A sewer crawler drives three axles a side from the middle one. This gear sits between two axle gears and passes the torque on.

- Both neighbours: module 1.5, 50 teeth, 20 degree pressure angle, 9 mm face, centres 75 mm to either side in one line.
- It turns on a fixed 12 mm pin, with a sintered bush 12 x 16 x 10 pressed into the gear.
- The gear room is 11 mm wide between two flat aluminium walls and 40.5 mm in radius about the pin. The neighbours' teeth start 1.5 mm from the inner wall.
- Worst torque at an axle: 32 N m, either way, at up to 25 rpm.
- Greased, sealed room; shock when a wheel catches a pipe joint.
- 800 a year.

The centre distance and the neighbours' teeth fix module 1.5 and 50 teeth. At 32 N m a tooth carries 32 / 0.0375 = 853 N, about 154 MPa in bending over the 9 mm face. The shocks come on top, so the gear is 42CrMo4, turned, hobbed and hardened, with the bore ground afterwards to true it.

Both meshes push an idler the same way, so the bush sees 1.7 kN, or 14 MPa on 12 x 10 mm. For short peaks at 25 rpm that is acceptable.

The hub is 24 mm across, which leaves 4 mm of steel round the pressed bush. It is 10.6 mm long, so it runs against the walls with 0.2 mm a side and keeps the teeth off them. Each tooth is 0.1 mm thin for backlash. Six 16 mm holes lighten the web and still leave over 4 mm under the tooth roots.

The part in CadQuery (millimetres):

```python
"""Idler gear. z runs outward along the pin; the gear room's inner wall is at z = 52 and its outer wall at z = 63."""

import math
import cadquery as cq

SIDES = (-1, 1)
TUB_Y = 52
GEAR_ROOM_Y = 63
GEAR_M, GEAR_Z, GEAR_Y0, GEAR_Y1, GEAR_HOLES = 1.5, 50, 53.5, 62.5, (23, 16, 6)  # holes: circle's radius, size, number
IDLER_BUSH = (12, 16, 10)
GEAR_HUB = 24


def polar(radius, angle):
    return radius * math.cos(math.radians(angle)), radius * math.sin(math.radians(angle))


def circle_of(diameter, count, first=45):
    return [polar(diameter / 2, first + k * 360 / count) for k in range(count)]


def flank(module, teeth, backlash):
    """(radius, half angle) up an involute tooth of 20 degrees."""
    pitch, pressure = module * teeth / 2, math.radians(20)
    base, root, tip = pitch * math.cos(pressure), pitch - 1.25 * module, pitch + module
    involute = lambda a: math.tan(a) - a
    half = lambda r: math.degrees((math.pi * module - 2 * backlash) / 4 / pitch + involute(pressure) - involute(math.acos(base / r)))
    return [(r, half(r)) for r in (root, (root + tip) / 2, tip)]


def spur_teeth(module, teeth, backlash, z):
    """A gear's outline at height z, with a tooth on +x."""
    side = flank(module, teeth, backlash)
    sketch = cq.Workplane("XY", origin=(0, 0, z))
    for k in range(teeth):
        rise, fall = ([polar(r, k * 360 / teeth + s * a) for r, a in side] for s in SIDES)
        sketch = sketch.lineTo(*rise[0]) if k else sketch.moveTo(*rise[0])
        sketch = sketch.threePointArc(rise[1], rise[2]).lineTo(*fall[2]).threePointArc(fall[1], fall[0])
    return sketch.close()


radius, size, count = GEAR_HOLES
low, high = TUB_Y + 0.2, GEAR_ROOM_Y - 0.2

gear = (
    spur_teeth(GEAR_M, GEAR_Z, 0.1, GEAR_Y0)
    .extrude(GEAR_Y1 - GEAR_Y0)
    .faces(">Z")
    .workplane(origin=(0, 0, 0))
    .pushPoints(circle_of(2 * radius, count, 30))
    .hole(size)
)
hub = cq.Workplane("XY", origin=(0, 0, low)).circle(GEAR_HUB / 2).extrude(high - low)

result = (
    gear.union(hub)
    .faces(">Z")
    .workplane(origin=(0, 0, 0))
    .hole(IDLER_BUSH[1])
    .faces("<Z or >Z")
    .edges(cq.selectors.RadiusNthSelector(0))
    .chamfer(0.4)
)
```
